One part, two jobs: the rear wheel of a toy car and, in another build, the hub of a three-bladed windmill. Datum: the shoulder of the shaft's spigot, outward positive.

- **Spigot:** 3.3 mm diameter, 5 mm long, full size for 1.6 mm. Behind the shoulder are flanges 5 mm across, then 7.2 mm across from -1.5 mm. The gearbox's face is at -3.5 mm.
- **Car:** the shaft runs 9 mm above the table. A hand on the car puts up to 7 N on each wheel.
- **Blades:** three at 120°, on the gearbox side. Each has a flat root 10 mm wide and 1.2 mm thick, which starts 3.2 mm from the axis, and a springy 2.3 mm eye, 2.7 mm deep, 5.4 mm from the axis. They must not swivel.

Everything is pushed together and pulled apart by hand, below 40 N. Two per kit: 600,000 a year.

The shaft's height sets the diameter at 18 mm; the rim is 4.4 mm wide. Everything for the blades goes on the back, out of sight on the car.

- **Blade pins:** three pins of 2.4 mm stand 5.4 mm from the axis and spread the eyes by 0.1 mm. They are full size only near the root, which is rounded.
- **Keying:** one pin would let a blade swivel. A skirt 2.7 mm deep, in three parts, leaves gaps of 10.2 mm that hold the 10 mm roots.
- **Clearance:** skirt and pins end 1.4 mm behind the shoulder, 2.1 mm short of the gearbox. The blades' roots end level with them and reach in over the 7.2 mm flange, which they clear by 0.1 mm. This is why the hub stands out 1.3 mm behind the rim: with 1.1 mm, the roots would meet the flange 0.1 mm before the hub is home on the shoulder.
- **Hub:** a 3.2 mm bore with two slits 3.6 mm long, so it springs on the spigot. Three ribs join it to the rim and are low at the hub, to leave it free. I estimate 24 N to pull it off.

It is ABS, injection moulded, with a thin sunken web in place of a solid disc that would sink.

CAD program (FreeCAD, mm):

```python
"""Large wheel: origin on the axis at the back of the rim, 1.3 mm outward of the spigot's shoulder; +z is outward."""

import math
import FreeCAD as App
import Part
from FreeCAD import Vector

SPLIT_TIGHT, SPLIT = 0.1, 0.7  # push fits are slit, and spring open by this much on the diameter; the slit's width
PILOT = 0.1
PLAY = 0.2  # running and slip fit
DRAFT = 0.7
WALL = 1.15
LEAD_IN = 0.3
BAR = 3.3
SPIGOT_L = 5
BIG_D, BIG_W, BIG_DOME, BIG_HUB, BIG_HUB_D, SKIRT_H = 18, 4.4, 5.4, -1.3, 4.9, 2.7  # the hub stands out so far that the blades' roots clear the spigot's flange
BLADE_PIN_R = 5.4
BLADE_PIN_D = 2.4
BLADE_PIN_LAND = 1.2
ROOT_W = 10

ORIGIN, AXIS = Vector(0, 0, 0), Vector(0, 0, 1)


def outline(*corners):
    """A face in the XZ plane, by its corners."""
    points = [Vector(x, 0, z) for x, z in corners]
    return Part.Face(Part.makePolygon(points + points[:1]))


def polar(shape, start=0):
    """Three copies of a shape round the axis."""
    return [shape.rotated(ORIGIN, AXIS, start + angle) for angle in (0, 120, 240)]


def circles(shape, z, radius):
    """The level circular edges at the height z with the given radius."""
    return [e for e in shape.Edges if not e.Degenerated and isinstance(e.Curve, Part.Circle)
            and abs(e.CenterOfMass.z - z) < 0.01 and abs(e.Curve.Radius - radius) < 0.01]


def socket(diameter, depth):
    """A round socket with its lead-in, upward from its mouth."""
    r = diameter / 2
    return outline((0, 0), (r + LEAD_IN * 0.7, 0), (r, LEAD_IN), (r, depth), (0, depth)).revolve(ORIGIN, AXIS, 360)


def split_socket(z, pin, depth, split, reach):
    """A push-fit socket that springs round its pin: its boss is slit both ways along x, as deep as split and out to the radius reach."""
    bottom = SPLIT / 2
    top = bottom - split * math.tan(math.radians(DRAFT))
    corners = [Vector(-reach, y, h) for y, h in ((-bottom, 0), (bottom, 0), (top, split), (-top, split), (-bottom, 0))]
    slit = Part.Face(Part.makePolygon(corners)).extrude(Vector(2 * reach, 0, 0))
    return socket(pin - SPLIT_TIGHT, depth).fuse(slit).translated(Vector(0, 0, z))


def peg(x, y, diameter, length, land):
    """A round pin, down from its root at z = 0. Beyond a land it thins to a pilot. Its end is chamfered."""
    r = diameter / 2
    tip = r - PILOT
    section = outline((0, -length), (0, 0), (r, 0), (r, -land), (tip, -land - 0.4),
                      (tip, -length + LEAD_IN), (tip - LEAD_IN * 0.8, -length))
    return section.revolve(ORIGIN, AXIS, 360).translated(Vector(x, y, 0))


def wheel(diameter, width, dome, hub, boss, hole):
    """A rim, a sunken web with three holes, and a domed hub of the radius boss for a blind bore."""
    r = diameter / 2
    ring, crown, web = r - 2.5, 0.48 * r, width - 1.7
    corners = [(crown, web), (ring - 0.5, web), (ring, width), (r, width), (r, 0), (r - WALL, 0),
               (r - WALL - 0.05, web - WALL), (crown - 0.3, web - WALL), (boss + 0.06, web - 0.2),
               (boss, hub), (0, hub), (0, dome)]
    points = [Vector(x, 0, z) for x, z in corners]
    rise = dome - web
    dome_r = (crown ** 2 + rise ** 2) / (2 * rise)
    half = math.asin(crown / dome_r) / 2
    middle = Vector(dome_r * math.sin(half), 0, dome - dome_r + dome_r * math.cos(half))
    edges = Part.makePolygon(points).Edges + [Part.Arc(points[-1], middle, points[0]).toShape()]
    body = Part.Face(Part.Wire(edges)).revolve(ORIGIN, AXIS, 360)
    body = body.makeFillet(1.5, circles(body, width, r))
    body = body.makeFillet(0.6, circles(body, width, ring))

    # three ribs, low at the hub so that it can spring
    rib = outline((boss - 0.3, web - 0.5), (r - 1, 0.3), (r - 0.7, 0.3), (r - 0.7, web - 0.1), (boss - 0.3, web - 0.1))
    rib = rib.translated(Vector(0, -0.45, 0)).extrude(Vector(0, 0.9, 0))
    body = body.multiFuse(polar(rib, 30)).removeSplitter()

    length, breadth = hole
    opening = Part.makeBox(length, breadth, dome, Vector((crown + ring - length) / 2, -breadth / 2, 0))
    opening = opening.makeFillet(min(hole) * 0.4, [e for e in opening.Edges if e.BoundBox.ZLength > dome / 2])
    return body.cut(polar(opening, 60))


r = BIG_D / 2
part = wheel(BIG_D, BIG_W, BIG_DOME, BIG_HUB, BIG_HUB_D / 2, (3.2, 2.7))
# the hub's wall is thick enough to fill, and so takes a second slit to spring
part = part.cut(split_socket(BIG_HUB, BAR, SPIGOT_L + 0.2, 3.6, BIG_HUB_D / 2 + 0.2))

# a skirt in three parts keys the windmill's blades, and three pins hold them
lean = SKIRT_H * math.tan(math.radians(DRAFT))
skirt = Part.makeCone(r, r - lean, SKIRT_H, ORIGIN, -AXIS)
skirt = skirt.cut(Part.makeCone(r - WALL, r - WALL + lean, SKIRT_H, ORIGIN, -AXIS))
half = (ROOT_W + PLAY) / 2
gap = Part.Face(Part.makePolygon([
    Vector(r / 2, -half, 0),
    Vector(r / 2, half, 0),
    Vector(r / 2, half + lean, -SKIRT_H),
    Vector(r / 2, -half - lean, -SKIRT_H),
    Vector(r / 2, -half, 0),
])).extrude(Vector(r, 0, 0))
additions = [skirt.cut(polar(gap))]

boss_r, boss_h = BLADE_PIN_D / 2 + 0.3, BIG_W - 2.3
for angle in (0, 120, 240):
    x = BLADE_PIN_R * math.cos(math.radians(angle))
    y = BLADE_PIN_R * math.sin(math.radians(angle))
    additions.append(Part.makeCone(boss_r, boss_r + boss_h * math.tan(math.radians(DRAFT)), boss_h, Vector(x, y, 0)))
    additions.append(peg(x, y, BLADE_PIN_D, SKIRT_H, BLADE_PIN_LAND))
part = part.multiFuse(additions).removeSplitter()
part = part.makeFillet(0.2, circles(part, 0, BLADE_PIN_D / 2))

result = part
Part.show(result)
```
